- The silver left boot of a toy robot. It hides wheel and gears, keeps dirt off the gears and carries a rear roller.
- Datum: the wheel axle, 10.5 mm above the floor; distances out are from the robot's middle.
- Gear case foot: 18.8 mm long, 19.3 to 30.5 out, ending 5 below the axle. A gear of 7.35 mm radius dips out of it, 26 to 28.4 out.
- Two lugs on the case take 2.3 × 6 mm tapping screws with 4.4 mm heads from below: 13 ahead and behind, 23.3 out, undersides 0.8 below the axle.
- Tyre: 21 mm diameter, 30.9 to 35.7 out.
- Roller: 12 × 5 mm on a 2 mm pin 10 mm long, 38 behind, 23.3 out, 4.5 below the axle.
- The leg above ends on a line from 10 up at the toe to 1.3 below at the heel.
- The robot's body is a ball of 50 mm radius, its centre 47 above and 12 behind the axle, in the robot's middle. On the inner side the boot, not the leg, reaches up to it.
- Load: 50 N up on the roller.
- 200,000 a year.

Case and tyre fill 19.3 to 35.7 mm, so the boot runs from 17.5 to 38 mm out and is 47 mm long. It is ABS, moulded with 1.4 mm side walls and a 1.5 mm sole, and painted silver.

The case's foot sits in a trough with 0.3 mm of play, and the gear in a pocket of 7.8 mm radius. Together they shut the gears off from the tyre's window. Round ankle hubs of 9 mm radius cover the axle line and leave 1.5 mm to the floor; the toe plate is decoration. Both need slides in the mould, as do the holes for the roller's pin.

The roller runs in a fork behind the heel. The full 50 N, 11 mm behind the heel wall, gives 550 N·mm on two cheeks about 2.3 mm thick and 5.1 mm deep: 28 MPa, below ABS's 40. Ribs continue the fork inside the boot to the rear screw, so the load does not end in the thin wall. Both screws enter from below, out of sight.

The part in build123d (millimetres):

```python
"""Left boot. The origin is the centre of the robot's ball, 47 mm above the wheel axle and 12 behind it; x runs to the robot's left, y to its back, z up."""

import math
from build123d import *

CENTRE_H = 57.5
SKIN = 1.5
RIB = 1.2
DRAFT, DEEP_DRAFT = 1, 0.6
CLEAR = 2.6
WELL_D = 5
SEAT = 1.4
BALL_R = 50
WHEEL_Y = -12
TYRE_R = 10.5
TYRE_Z = 30.9
TYRE_W = 4.8
PLATE_Z, PLATE_T, CASE_Z, CASE_WALL = 19.3, 1.4, 30.5, 1.3
SPLIT_Z = PLATE_Z + PLATE_T
THIRD_Z = 26
NECK = 9.4
AXLE_AT = (0, TYRE_R - CENTRE_H)
CASE_OUTLINE = [(-19.6, -13, 6), (-NECK, -30, 3), (-NECK, -47, 2), (-3.5, -52, 2), (3.5, -52, 2), (NECK, -47, 2), (NECK, -30, 3),
    (14.6, -23, 5), (14.6, 16.4, 12), (-6, 16.4, 6), (-19.6, 1, 6)]
BOOT_SCREW_U, BOOT_SCREW_X, BOOT_LUG_Z = 13, 23.3, (-47.8, -42)
BOOT_X, BOOT_W, TOE_Y, HEEL_Y, SOLE_Z, BOOT_TOP = 27.75, 20.5, -32, 15, -51.5, -37
BOOT_EDGE = [(-28, BOOT_TOP), (-17, -43.8), (5, -48.3)]  # the line between boot and leg
ANKLE_R, ANKLE_OUT, TOE_PLATE_W, TOE_PLATE_Z = 9, 2, 13.6, (-52.2, -42.4)
ROLLER_Y, ROLLER_D, ROLLER_W, ROLLER_PIN_L, ROLLER_BORE = 26, 12, 5, 10, 2.2  # in a fork behind each heel
ROLLER_X, FORK_END = BOOT_SCREW_X, ROLLER_Y + 3.5
HEEL_RIB_Z, HEEL_RIB_RAMP, HEEL_RIB_PLAY = -43, 5, 0.25  # the fork's outer cheek inside the boot, beside the gear case's lug
PAN_Z, GEAR_POCKET = -53.5, (THIRD_Z - 0.5, CASE_Z - CASE_WALL)  # the sole's lowest under the gear case, and its blister for the wheel gear
ROLLER_Z = ROLLER_D / 2 - CENTRE_H


def tan(angle):
    return math.tan(math.radians(angle))


def facing(y):
    """A plane across the robot, with x and z as its axes; it looks forward."""
    return Plane.XZ.offset(-y)


def outline(points):
    """A polygon; a third number rounds that corner."""
    face = Face(Wire.make_polygon([p[:2] for p in points]))
    for x, y, *radius in points:
        if radius:
            face = face.fillet_2d(radius[0], [face.vertices().sort_by_distance((x, y, 0))[0]])
    return face if face.normal_at().Z > 0 else -face


def oblong(x0, x1, y0, y1, radius=0):
    (x0, x1), (y0, y1) = sorted((x0, x1)), sorted((y0, y1))
    return outline([(x, y, radius)[: 3 if radius else 2] for x, y in ((x0, y0), (x1, y0), (x1, y1), (x0, y1))])


def shrunk(face, by):
    return Face(face.outer_wire().offset_2d(-by, kind=Kind.INTERSECTION)) if by else face


def drafted(face, plane, depth, draft=DRAFT):
    """The outline, laid on the plane and drawn out to either side; it narrows as it goes."""
    face, way = plane * face, plane.z_dir * depth
    if not draft:
        return Solid.extrude(face, way)
    return Solid.make_loft([face.outer_wire(), shrunk(face, abs(depth) * tan(draft)).outer_wire().moved(Pos(way))], ruled=True)


def peg(start, end, d, draft=DEEP_DRAFT):
    """A round boss or hole, d across at its end and wider toward its start."""
    run = Vector(end) - Vector(start)
    plane = Plane(start, z_dir=run)
    return Solid.make_cone(d / 2 + run.length * tan(draft), d / 2, run.length,
        plane) if draft else Solid.make_cylinder(d / 2, run.length, plane)


def hole(start, end, d):
    return peg(start, end, d, 0)


def block(xs, ys, zs):
    low, high = zip(*map(sorted, (xs, ys, zs)))
    return Solid.make_box(*(b - a for a, b in zip(low, high)), Plane(low))


def turned(points, axis=Axis.Z, arc=360):
    """A profile of (radius, place along the axis), revolved about X, Y or Z."""
    along = axis.direction
    across = Vector(1, 0, 0) if along.Z else Vector(0, 0, 1)
    return Solid.revolve(Plane(axis.position, x_dir=across, z_dir=across.cross(along)) * outline(points), arc, axis)


def globe(radius):
    return Solid.make_sphere(radius, Plane((0, 0, 0), x_dir=(0, 0, -1), z_dir=(0, 1, 0)))


def footprint(front, back, inset=0):
    x0, x1 = BOOT_X - BOOT_W / 2 + inset, BOOT_X + BOOT_W / 2 - inset
    return outline([(x0, front + inset, 4 - inset), (x1, front + inset, 4.5 - inset), (x1, back - inset, 8 - inset),
        (x0, back - inset, 6 - inset)])


def under_edge(lift=0):
    """All that lies below the line between boot and leg."""
    edge = [(y, z + lift, 12) for y, z in BOOT_EDGE]
    return drafted(outline([(-45, -70), (40, -70), (40, edge[-1][1]), *edge[::-1], (-45, edge[0][1])]), Plane.YZ.offset(5), 45, 0)


def instep(more=0):
    """The stretch of the inner side where the boot, not the leg, reaches up to the ball."""
    return block((10, BOOT_X - BOOT_W / 2 + 2.4), (-27.6 - more, 8 + more), (-60, -20))


ANKLE = Axis((0, WHEEL_Y, AXLE_AT[1]), (1, 0, 0))


def boot_room(inset=SKIN):
    top = BOOT_TOP + 2
    return drafted(footprint(TOE_Y, HEEL_Y, inset - 0.1), Plane.XY.offset(top), SOLE_Z + inset - top, DEEP_DRAFT)


def gear_trough(grow=0):
    """The gear case's foot lies in it with little play, so that the boot shuts the gears off from the tyre; the wheel gear dips deeper."""
    foot = shrunk(outline(CASE_OUTLINE), -0.3 - grow).moved(Pos(WHEEL_Y, 0))
    case = drafted(foot, Plane.YZ, TYRE_Z, 0) & drafted(oblong(PLATE_Z - 0.22 - grow, 40, -30, 10), Plane.XY.offset(AXLE_AT[1]), -9, DEEP_DRAFT)
    gear = hole((GEAR_POCKET[0] - grow, WHEEL_Y, AXLE_AT[1]), (GEAR_POCKET[1] + grow, WHEEL_Y, AXLE_AT[1]), 2 * (ANKLE_R - RIB + grow))
    return [case, gear]


def tyre_window():
    return drafted(oblong(TYRE_Z - 0.5, TYRE_Z + TYRE_W + 0.65, WHEEL_Y - TYRE_R - 0.2, WHEEL_Y + TYRE_R + 0.2),
        Plane.XY.offset(SOLE_Z + SKIN + 0.5), -10, DEEP_DRAFT)


def heel_fork():
    """Two cheeks that run out of the sole, and a deck between them up to the roller."""
    top, half, slot = BOOT_EDGE[-1][1], ROLLER_PIN_L / 2 + 0.05, ROLLER_W / 2 + 0.2
    side = outline([(2, top), (2, SOLE_Z + 0.3), (ROLLER_Y - 3, ROLLER_Z - 3.2, 6), (FORK_END - 0.15, ROLLER_Z - 3.2, 3), (FORK_END, top)])
    with BuildPart() as fork:
        add(drafted(oblong(ROLLER_X - half, ROLLER_X + half, 0, 35), Plane.XY.offset(top), -8, DEEP_DRAFT))
        add(drafted(side, Plane.YZ, 50, 0), mode=Mode.INTERSECT)
        for start, roof in ((0, SOLE_Z), (HEEL_Y, top - SKIN), (ROLLER_Y - ROLLER_D / 2 - 0.6, top)):
            add(drafted(oblong(ROLLER_X - slot, ROLLER_X + slot, start, 35), Plane.XY.offset(top), -8, -DEEP_DRAFT)
                & block((0, 50), (-5, 40), (-60, roof)), mode=Mode.SUBTRACT)
    return fork.part


def heel_ribs():
    """The fork runs on inside the boot: two low ribs reach the rear screw's pad, and the outer cheek rises and passes the screw."""
    edge, floor, heel = BOOT_EDGE[-1][1], SOLE_Z + 1, HEEL_Y - SKIN
    half, slot, front = ROLLER_PIN_L / 2, ROLLER_W / 2 + 0.2, WHEEL_Y + NECK + HEEL_RIB_PLAY
    lug = 2 * BOOT_SCREW_X - SPLIT_Z + HEEL_RIB_PLAY
    side = outline([(front, floor), (front, HEEL_RIB_Z), (heel - HEEL_RIB_RAMP, HEEL_RIB_Z, 3), (heel - HEEL_RIB_PLAY, edge),
        (HEEL_Y, edge), (HEEL_Y, floor)])
    cheek = drafted(oblong(lug, ROLLER_X + half, front, heel + 1), Plane.XY.offset(floor), HEEL_RIB_Z - floor, DEEP_DRAFT)
    low = [drafted(oblong(ROLLER_X + x0, ROLLER_X + x1, WHEEL_Y + BOOT_SCREW_U, heel + 1), Plane.XY.offset(floor), edge - floor, DEEP_DRAFT)
        for x0, x1 in ((-half, -slot), (-SKIN / 2, SKIN / 2))]
    return [cheek & drafted(side, Plane.YZ, 50, 0), *low]


inner, outer = BOOT_X - BOOT_W / 2, BOOT_X + BOOT_W / 2
low, high = TOE_PLATE_Z
half = TOE_PLATE_W / 2
screws = [(BOOT_SCREW_X, WHEEL_Y + s * BOOT_SCREW_U) for s in (1, -1)]
with BuildPart() as ankle:  # one hub, with a raised bar across its face
    face = outer + ANKLE_OUT
    add(turned([(0, outer - 0.8), (ANKLE_R, outer - 0.8), (ANKLE_R - 0.1, face - 0.4, 0.5), (4.2, face), (0, face)], ANKLE))
    add(drafted(oblong(WHEEL_Y - 1, WHEEL_Y + 1, AXLE_AT[1] - 3.7, AXLE_AT[1] + 3.7, 0.9), Plane.YZ.offset(face - 0.3), 0.8, 5))
with BuildPart() as boot:
    add(drafted(footprint(TOE_Y, HEEL_Y), Plane.XY.offset(BOOT_TOP), SOLE_Z - BOOT_TOP, DEEP_DRAFT))
    add(under_edge().fuse(instep()), mode=Mode.INTERSECT)
    for x0, x1, low_z in ((inner + 0.5, TYRE_Z - 0.2, PAN_Z), (GEAR_POCKET[0] - RIB, TYRE_Z - 0.2, -60)):  # pan and blister
        add(hole((x0, WHEEL_Y, AXLE_AT[1]), (x1, WHEEL_Y, AXLE_AT[1]), 2 * ANKLE_R - 0.1) & block((0, 50), (-30, 10), (low_z, SOLE_Z + 1)))
    add(ankle.part - (drafted(oblong(0, outer + 0.17, -30, 10), Plane.XY.offset(BOOT_TOP), -13, DEEP_DRAFT) - under_edge()))  # the leg passes behind it
    add(ankle.part.mirror(Plane.YZ.offset(BOOT_X)))
    plate = [(-half, low, 0.8), (half, low, 0.8), (half, high, 0.8), (half - 2.3, high, 0.5), (half - 3.4, high - 2.7, 1.5),
        (3.4 - half, high - 2.7, 1.5), (2.3 - half, high, 0.5), (-half, high, 0.8)]
    add(Pos(BOOT_X, 0, 0) * drafted(outline(plate), facing(TOE_Y + 1), 2, 5))
    add(Pos(BOOT_X, 0, 0) * drafted(oblong(1.5 - half, half - 1.5, high - 4, high - 0.7), facing(TOE_Y + 1), 1.65, 5))
    add([Pos(BOOT_X + s * 3.2, 0, 0) * drafted(oblong(-0.9, 0.9, high - 2, high + 2.3, 0.8), facing(TOE_Y + 1), 1.25,
        3) for s in (1, -1)])
    add(heel_fork())
    add(boot_room(), mode=Mode.SUBTRACT)
    add(heel_ribs())
    add([drafted(oblong(inner + 1, x + 3.7, y - 3.5, y + 3.5), Plane.XY.offset(SOLE_Z + 1), BOOT_LUG_Z[0] - SOLE_Z - 1)
        for x, y in screws])
    add(drafted(oblong(inner + 1, TYRE_Z - 0.55, WHEEL_Y - NECK - 1.5, WHEEL_Y + NECK + 1.5), Plane.XY.offset(SOLE_Z + 1),
        BOOT_LUG_Z[0] - SOLE_Z - 1))
    for cut in (*gear_trough(), tyre_window()):
        add(cut, mode=Mode.SUBTRACT)
    add([hole((x, y, -60), (x, y, BOOT_LUG_Z[0] - SEAT), WELL_D) for x, y in screws], mode=Mode.SUBTRACT)
    add([hole((x, y, -60), (x, y, -40), CLEAR) for x, y in screws], mode=Mode.SUBTRACT)
    add(hole((inner, ROLLER_Y, ROLLER_Z), (outer, ROLLER_Y, ROLLER_Z), ROLLER_BORE), mode=Mode.SUBTRACT)
    add(globe(BALL_R + 0.1), mode=Mode.SUBTRACT)

result = boot.part
```
